Operators of a cassette washer use five push-buttons, set in an opening of the white front panel. We need the plate that carries them and closes the opening from behind.

- The panel is 12 mm polypropylene. The opening is 176 mm wide and 152 mm high; its middle is the datum, seen from the front.
- Standard 22 mm push-buttons, with 29 mm bezels and 28 mm ring nuts behind: white and black 28 mm left and right, 26 mm up; yellow and green 28 mm left and right, 28 mm down; blue between them, 1 mm below the datum.
- Behind the panel there is free room to 108 mm left (doorway), 106 mm right (steel angle) and 95 mm up (screw heads).
- A finger may push with 50 N, which presses the plate away from the panel.
- It is seen and touched daily in a cleanroom, and wiped with damp cloths.
- 30 a year.

This is a flat carrier with accurate holes, so it is laser-cut from 2 mm aluminium 5052 sheet and powder-coated. Aluminium doesn't rust if the coating gets scratched, and the buttons' ring nuts clamp it without creep.

The plate is 202 x 184 mm. It overlaps the opening by 13 mm at the sides and 16 mm above and below, and stays 3 mm clear of the screw heads above it, its closest neighbours. The five holes are 22.5 mm, the standard size for these buttons. The closest two are 39 mm apart, which leaves 10 mm between bezels.

Pushing presses the plate off the panel, so it hangs on its screws. Four 3.4 mm holes, 69 mm to each side of the middle and 85 mm above and below, take small tapping screws into the panel's back; nothing shows in front. A push on a lower button puts at most 50 x 97/138 x 113/170 = 23 N on one screw. Taken as a strip over 170 mm, the plate sees 50 x 170 / 4 = 2125 N mm, or 18 MPa across the blue button's hole.

CAD program (OpenSCAD, mm):

```openscad
// Button plate.

$fn = 96;

BUTTON_PLATE = [238, 440, 1277, 1461];
BUTTON_PLATE_SCREWS = [for (u = [270, 408], z = [1284, 1454]) [u, z]];
FRONT_BUTTONS = [
    [311, 1395],  // White
    [367, 1395],  // Black
    [339, 1368],  // Blue
    [311, 1341],  // Yellow
    [367, 1341],  // Green
];
BUTTON_HOLE = 22.5;  // IEC 60947-5-1
CLEAR_M3 = 3.4;  // ISO 273

function mid(box) = [(box[0] + box[1]) / 2, (box[2] + box[3]) / 2];

function size(box) = [box[1] - box[0], box[3] - box[2]];

module rect(box, r) {
    translate(mid(box))
        offset(r = r)
            square(size(box) - [2 * r, 2 * r], center = true);
}

module holes(d, points) {
    for (p = points)
        translate(p)
            circle(d = d);
}

// The middle of the plate is on the origin.
linear_extrude(height = 2)
    translate(-mid(BUTTON_PLATE))
        difference() {
            rect(BUTTON_PLATE, 4);
            holes(BUTTON_HOLE, FRONT_BUTTONS);
            holes(CLEAR_M3, BUTTON_PLATE_SCREWS);
        }
```
